- Holds the inner rings of a spindle's two rear bearings against a shoulder on the shaft, at 18,000 rpm.
- Measure from the rear face of the last inner ring, going rearward.
- That ring is 17 mm in the bore and 23.1 mm outside. Just beyond it stands a fixed seal that must not be touched.
- The shaft's M17 × 1 thread runs from 2.5 to 10 mm.
- A fixed end shield is fitted later. Its 27 mm hole surrounds the shaft from 2 to 9.2 mm, and the gap left there should be small, to keep dust out.
- A fan hub starts at 10 mm and turns with the shaft.
- The nut is tightened with a spanner before shield and fan go on. Locking compound on the thread keeps it from working loose.
- Quantity: 3,000 a year.

The nut has two jobs: to press squarely on a narrow ring, and to fill the shield's hole.

For the first, the last 1 mm steps down to a 22 mm land. It bears on the 23.1 mm ring alone and keeps the body clear of the seal. Thread and land are cut in one chucking, because a tilted face would bend the shaft. That makes it a turned part, in C45, blackened.

For the second, the body is 26 mm across, which leaves 0.5 mm all round in the first 3.5 mm of the 27 mm hole. It is 9.5 mm long and stops 0.5 mm short of the fan. About 6.5 turns of thread engage.

Two flats, 22 mm across and 4 mm long, take an open spanner at the rear end. They leave 2.5 mm of wall over the thread.

The model, in CadQuery:

```python
"""Rear locknut. z = 0 is its rear end, by the fan; z runs forward to the land, which meets the inner ring at 9.5."""

import cadquery as cq

EDGE = 0.5  # chamfer on turned edges
REAR_JOURNAL = 17
LOCKNUT_STEP = 1
REAR_NUT_D = 26
REAR_NUT_L = 9.5
REAR_NUT_AF = 22
REAR_NUT_FLAT_L = 4
REAR_NUT_LAND = 22


def half_section(outside, inside):
    """The face between two outlines, each from z = 0 upward, to be revolved about z."""
    return cq.Workplane("XZ").polyline([(d / 2, z) for d, z in outside + inside[::-1]]).close()


def plain(d, start, end):
    return [(d, start), (d, end)]


def bevelled(d, start, end, front=EDGE, rear=EDGE):
    """A round with chamfered ends, "front" at its start and "rear" at its end; negative chamfers open the mouths of a bore."""
    return [(d - 2 * front, start), (d, start + abs(front)), (d, end - abs(rear)), (d - 2 * rear, end)]


def locknut_outside(d, land, length):
    """Its step bears on the inner ring alone."""
    return bevelled(d, 0, length - LOCKNUT_STEP) + plain(land, length - LOCKNUT_STEP, length)


outside = locknut_outside(REAR_NUT_D, REAR_NUT_LAND, REAR_NUT_L)
inside = bevelled(REAR_JOURNAL, 0, REAR_NUT_L, -EDGE, -EDGE)
nut = half_section(outside, inside).revolve(360, (0, 0, 0), (0, 1, 0))

flat_y = (REAR_NUT_AF + REAR_NUT_D) / 2
flats = (
    cq.Workplane("XY")
    .pushPoints([(0, -flat_y), (0, flat_y)])
    .rect(2 * REAR_NUT_D, REAR_NUT_D)
    .extrude(REAR_NUT_FLAT_L)
)

result = nut.cut(flats)
```
